- What it does: hides three screws in the end of a joint cap on a robot arm and gives the cap a clean face.
- Where it sits: a round recess 8 mm deep, Ø72 at the floor and Ø72.3 at the top. Its face is to lie flush.
- What it must clear: three button heads, Ø5.7 and 1.65 mm tall, on a 54 mm circle on the recess's floor.
- No fixing may show. A fitter must be able to lift it without drilling or breaking it, and put it back.
- It gets wiped, splashed and knocked; there is no working load.
- 2,400 a year.

With no visible fixing allowed, the disc is held from behind by an adhesive foam pad. It is 71.4 mm across at the foot, 0.3 mm clear all round, and the seam opens to almost 0.6 mm at the top.

A flat disc would need a pad 6 mm thick. I dish the face by 3 mm instead, so its 2 mm wall comes within 3 mm of the floor and a 3 mm pad fills the gap. The screw heads still have 1.35 mm above them.

A skirt 1.2 mm thick stands on the recess's floor, so a knock at the edge goes into the cap and not into the foam.

It is moulded in ABS. The gate sits on a small flat of the skirt, 0.55 mm from the recess's wall, where its mark doesn't show. The flat is 0.25 mm deep and the disc has 0.3 mm of play, so the mark is trimmed to 0.2 mm to keep it off the wall.

With an unbroken skirt the disc couldn't be lifted as the brief asks: the skirt is smooth and stands on the floor, so a blade in the seam would find nothing to get under. I therefore cut a notch opposite the gate, 8 mm wide, through rim and skirt from top to foot, and in to 34 mm from the centre. That leaves 2 mm to the recess's wall, enough for a small flat screwdriver to reach under the face and lever on the cap's edge. The disc goes in with its notch midway between two screws, so that no head shows through it. The foam can tear as the disc comes off, so it goes back on a new pad.

The model, in CadQuery:

```python
"""Disc large. The dished disc over a cap's screws; z = 0 is its top. An adhesive pad holds it, and a small screwdriver in its notch lifts it out."""

import math
import cadquery as cq

EDGE = 0.3
CAP_DRAFT = 0.6
RECESS = 8
DISC_WALL, DISC_SKIRT, DISC_PLAY, DISH_DEPTH, DISH_FLOOR, DISH_FULL = 2, 1.2, 0.3, 3, 0.72, 3.2
GATE_ROOM = 0.55  # between a gate's flat and the wall of the recess; the vestige is trimmed to 0.2
NOTCH_W, NOTCH_ROOM = 8, 2  # the notch to lift the disc by: its width, and the gap from its floor to the wall of the recess


def sin(a):
    return math.sin(math.radians(a))


def cos(a):
    return math.cos(math.radians(a))


def polar(r, a):
    return r * cos(a), r * sin(a)


def circle_of(count, start=0.0):
    """Evenly spaced angles."""
    return [start + 360 * k / count for k in range(count)]


def rounded_square(half, full, z=0.0, seam=45):
    """A closed curve between a circle (full = 2) and a square."""
    angles = circle_of(48, seam)
    radii = [half / (abs(cos(a)) ** full + abs(sin(a)) ** full) ** (1 / full) for a in angles]
    return closed_curve([cq.Vector(*polar(r, a), z) for r, a in zip(radii, angles)])


def closed_curve(points):
    edge = cq.Edge.makeSpline(points, periodic=True, parameters=list(range(len(points) + 1)))
    return cq.Wire.assembleEdges([edge])


r = 36
outer, inner = r - DISC_PLAY, r - DISC_PLAY - DISC_SKIRT
rim = outer - 0.12

under = cq.Solid.makeLoft([
    rounded_square(r - DISC_SKIRT - 1, 2, 0.3 - DISC_WALL),
    rounded_square(DISH_FLOOR * r + 0.4, DISH_FULL, -DISH_DEPTH - DISC_WALL),
], True)
dish = cq.Solid.makeLoft([
    rounded_square(r - 1, 2, 0.2),
    rounded_square(DISH_FLOOR * r, DISH_FULL, -DISH_DEPTH),
], True)

# The flat for the gate, on the -X side of the skirt
gate_flat = (
    cq.Workplane("XY")
    .box(1, r, 3 * RECESS, centered=(False, True, True))
    .translate((-1, 0, 0))
    .rotate((0, 0, 0), (0, 1, 0), CAP_DRAFT)
    .translate((GATE_ROOM - r, 0, -RECESS))
)

notch = (
    cq.Workplane("XY")
    .center(r, 0)
    .rect(2 * NOTCH_ROOM, NOTCH_W)
    .extrude(-RECESS - 1, taper=CAP_DRAFT)
)

result = (
    cq.Workplane("XZ")
    .polyline([
        (0, 0),
        (rim - EDGE, 0),
        (rim + (outer - rim) * EDGE / RECESS, -EDGE),
        (outer, -RECESS),
        (inner, -RECESS),
        (inner - 0.1, -DISC_WALL),
        (0, -DISC_WALL),
    ])
    .close()
    .revolve(360, (0, 0), (0, 1))
    .union(cq.Workplane(obj=under))
    .cut(cq.Workplane(obj=dish))
    .cut(gate_flat)
    .cut(notch)
)
```
